The thumb of a prosthetic hand swings about an upright 4 mm bolt and flexes about a level axle. This part links the two. Datum: bolt axis, z = 0 at its lower end, x toward the thumb, y to the rear.

- Drive hub from below: 11 mm round with flats 7 apart, up to z = 7.5; 1.5 N m at most.
- Ceiling at z = 35: a fixed ear, 5.5 in radius round the bolt. A fixed post, 4 x 3.6, hangs from it to z = 29, centred 4.1 from the bolt. Seen from this part, it travels from 9° to 89° off the rear, toward -x, and must stop this 80° swing 3° beyond each end.
- Flexion axle: 4.55 mm, along x through (19, -16, 28), fixed in this part. The thumb's cheeks are 22.4 apart inside. It points forward, 32° above level when open, and flexes 60° upward.
- Rod, 1.5 thick, on a fixed 2.5 mm pin 14 long at (17.2, -23.5, 24).
- Two 0.9 mm wires go from thumb to bolt.

A hard pinch puts 30 N on the thumb, 64 mm from the flexion axle, and 255 N on the pin. Dry. 100 a year.

An arm, a cross boss and slanting wire ways in one piece suit powder printing in PA12. Only the fits are machined: the hub's socket is milled to 7.05, and the bolt, axle and pin holes are reamed.

A foot 16 across holds the socket. An arm 9 mm thick rises from it to the cross boss, 21.9 wide, which leaves 0.5 between the cheeks. The axle is pressed in.

The rod's pin sits in a lobe 14 wide, centred on the rod, with a 2 mm slot. Each cheek is 6 mm, so the pressure is 255 / (12 x 2.5) = 8.5 MPa.

The neck behind the boss is 12 wide and 9.4 deep. At its root the pinch gives about 2.2 N m, or 13 MPa nominal, and nearer 19 at the corners (estimate, to be tested). PA12 takes about 23 at every grip (estimate). A 3 mm blend eases the corner at the arm.

A gap in the upper hub lets the post through, and its two sides are the stops. A 2.4 mm way takes both wires to the bolt, where the swing moves them least.

The part in CadQuery (millimetres):

```python
"""Thumb carrier. Swings on the bolt; its neck and cross boss carry the thumb. z = 85 here, the foot's lower face, is z = 0 in the brief."""

import math
import cadquery as cq

OVERRUN = 3
LINK_PIN = 2.5
LINK_SEAT = LINK_PIN - 0.04
PIVOT_LEAD = 0.3
MOTOR_Z = 120
LEAD_IN = 0.4
SWUNG, SWING_RANGE = 19, (-10, 70)  # as drawn, outward from straight ahead; the range counts from there
WHEEL_HUB = 11
WHEEL_FLATS = 7
FLATS_Z = 85
HUB_END = 92.5
BOLT_D = 4
EAR_R = 5.5
STOP, STOP_AT, STOP_Z = (4, 3.6), (0, 4.1), 114  # a post under the ear, from the swing axis; it stands in a gap of the carrier's hub and is both stops
FOOT_D, FOOT_L, ARM_BACK, ARM_FRONT, ARM_TOP = 16, 11, 3.5, 5.5, 116.7  # of the carrier
KEYWAY, KEYWAY_R = (WHEEL_FLATS + 0.05, WHEEL_HUB + 0.4), 1.6  # its milled socket on the hub's flats
THUMB_SIDE = 19
THUMB_OUT = 16
THUMB_Z = 113
THUMB_RAISED = 32
THUMB_FORK = 22.4
THUMB_ANCHOR = (7.4, 4.2)
LEAD_WAY = [(19, -11.5, 108.3), (19, 1.5, 115.5)]  # of the motor's wires, through the carrier's dome
LEAD_GROOVE, LEAD_BORE = [(14.5, 2.9, 109.5), (6.5, 3.1, 105.5)], 2.4  # and down the back of its arm to the swing axis
THUMB_ROD_X, ANCHOR_LOBE = 1.8, (14, 2.9)  # the rod's plane; width and radius of the carrier's lobe, which is centred on it
CARRIER_NECK_W, CARRIER_NECK_R, CARRIER_BLEND_R = 12, 4.7, 3  # the carrier's neck: width, half depth and blend into the arm
AXLE_D = 4.5
CARRIER_HOLE = BOLT_D + 0.05


def pivot(yz, diameter, width):
    """A bore along x through that width, with a lead-in at each face."""
    r, end = diameter / 2, width / 2
    mouth = [(end + 1, 0), (end + 1, r + PIVOT_LEAD), (end, r + PIVOT_LEAD), (end - PIVOT_LEAD, r)]
    profile = mouth + [(-x, y) for x, y in mouth[::-1]]
    bore = cq.Workplane("XY").polyline(profile).close().revolve(360, (0, 0, 0), (1, 0, 0))
    return bore.translate((0, *yz))


def hull(x, width, disc_a, disc_b):
    """A plate round two discs, each (centre, radius) in y and z; its width along x is centred on that x."""
    (a, ra), (b, rb) = disc_a, disc_b
    way = math.atan2(b[1] - a[1], b[0] - a[0])
    out = math.acos((ra - rb) / math.dist(a, b))

    def on(centre, radius, angle):
        return (centre[0] + radius * math.cos(angle), centre[1] + radius * math.sin(angle))

    return (
        cq.Workplane("YZ", origin=(x - width / 2, 0, 0))
        .moveTo(*on(a, ra, way - out))
        .lineTo(*on(b, rb, way - out))
        .threePointArc(on(b, rb, way), on(b, rb, way + out))
        .lineTo(*on(a, ra, way + out))
        .threePointArc(on(a, ra, way + math.pi), on(a, ra, way - out))
        .close()
        .extrude(width)
    )


def rounded_rect(width, height, radius):
    return cq.Sketch().rect(width, height).vertices().fillet(radius)


ON_CARRIER = (
    cq.Location((THUMB_SIDE, -THUMB_OUT, THUMB_Z), (0, 0, 1), 180)
    * cq.Location((0, 0, 0), (1, 0, 0), THUMB_RAISED - 90)
)


def stop_gap():
    """The gap in the carrier's hub, between the two places where the fixed post ends the swing."""
    shut, out = (
        cq.Location((0, 0, 0), (0, 0, 1), SWUNG + angle)
        for angle in (SWING_RANGE[0] - OVERRUN, SWING_RANGE[1] + OVERRUN)
    )
    half, inner = STOP[0] / 2, STOP_AT[1] - STOP[1] / 2 - 0.5
    corners = [
        (turn * cq.Location((x, y, 0))).toTuple()[0][:2]
        for turn, x, y in ((shut, half, inner), (shut, half, 10), (out, 10, 10), (out, -half, 10), (out, -half, inner))
    ]
    start = STOP_Z - 0.3
    return (
        cq.Workplane("XY", origin=(0, 0, start))
        .polyline([(0, 0), *corners])
        .close()
        .extrude(MOTOR_Z - start)
    )


top, half = ARM_TOP, THUMB_FORK / 2 - 0.25

# the boss, in the thumb's coordinates
rod_slot = (  # for the rod
    cq.Workplane("YZ", origin=(THUMB_ROD_X - 1, 0, 0))
    .polyline([(3.4, -7), (14, -7), (14, 12), (-7, 12), (-5, 3.6), (0, 0), (3.4, 0)])
    .close()
    .extrude(2)
    .cut(cq.Workplane("YZ", origin=(THUMB_ROD_X - 2, 0, 0)).circle(3.15).extrude(4))
)
boss = (
    cq.Workplane("YZ", origin=(-half, 0, 0))
    .circle(9.6 / 2)
    .extrude(2 * half)
    .edges("%CIRCLE")
    .fillet(1)
    .union(hull(THUMB_ROD_X, ANCHOR_LOBE[0], ((0, 0), CARRIER_NECK_R), (THUMB_ANCHOR, ANCHOR_LOBE[1])))
    .union(hull(0, CARRIER_NECK_W, ((0, 0), CARRIER_NECK_R), ((-5.5, -9), CARRIER_NECK_R)))
    .cut(rod_slot)
)

arm = (
    cq.Workplane("XZ", origin=(0, ARM_BACK, 0))
    .polyline([
        (4, FLATS_Z + 2.5), (9.5, FLATS_Z + 2.5), (13, 101), (THUMB_SIDE + 5, 108),
        (THUMB_SIDE + 5, top), (1, top), (1, top - 8), (4, top - 11),
    ])
    .close()
    .extrude(ARM_BACK + ARM_FRONT)
    .edges("|Y")
    .fillet(1)
)

carrier = (
    cq.Workplane("XY", origin=(0, 0, FLATS_Z))
    .circle(FOOT_D / 2)
    .extrude(FOOT_L)
    .union(cq.Workplane("XY", origin=(0, 0, MOTOR_Z - 0.3)).circle(EAR_R).extrude(-12))
    .union(arm)
    .union(cq.Workplane("XY").sphere(6.8).translate((THUMB_SIDE + 1, -4.5, 114)))
    .union(boss.val().moved(ON_CARRIER))
)
carrier = (
    carrier.edges("|Z")
    .edges(cq.selectors.NearestToPointSelector((THUMB_SIDE - CARRIER_NECK_W / 2, -ARM_FRONT, THUMB_Z)))
    .fillet(CARRIER_BLEND_R)
)

axle_bore = pivot((0, 0), AXLE_D, 2 * half)
anchor_bore = pivot(THUMB_ANCHOR, LINK_SEAT, ANCHOR_LOBE[0]).translate((THUMB_ROD_X, 0, 0))
keyway = (
    cq.Workplane("XY", origin=(0, 0, FLATS_Z))
    .placeSketch(rounded_rect(*KEYWAY, KEYWAY_R))
    .extrude(HUB_END + 0.2 - FLATS_Z)
)
lead_in = (
    cq.Workplane("XY", origin=(0, 0, FLATS_Z))
    .placeSketch(rounded_rect(*[size + 2 * LEAD_IN for size in KEYWAY], KEYWAY_R + LEAD_IN))
    .extrude(LEAD_IN, taper=45)
)
carrier = (
    carrier.cut(axle_bore.val().moved(ON_CARRIER))
    .cut(anchor_bore.val().moved(ON_CARRIER))
    .cut(keyway)
    .cut(lead_in)
    .cut(cq.Workplane("XY", origin=(0, 0, FLATS_Z)).circle(CARRIER_HOLE / 2).extrude(40))
    .cut(stop_gap())
)

for start, end in (LEAD_WAY, LEAD_GROOVE):
    along = cq.Vector(*end) - cq.Vector(*start)
    carrier = carrier.cut(
        cq.Solid.makeCylinder(LEAD_BORE / 2, along.Length + 6, cq.Vector(*start) - along.normalized() * 3, along)
    )

# where the wires turn down
_, way_y, _ = LEAD_WAY[1]
carrier = carrier.cut(
    cq.Workplane("XY", origin=(15.5, way_y, 109))
    .box(LEAD_WAY[1][0] + 1.4 - 15.5, 6 - way_y, 120 - 109, centered=False)
)

result = carrier
```
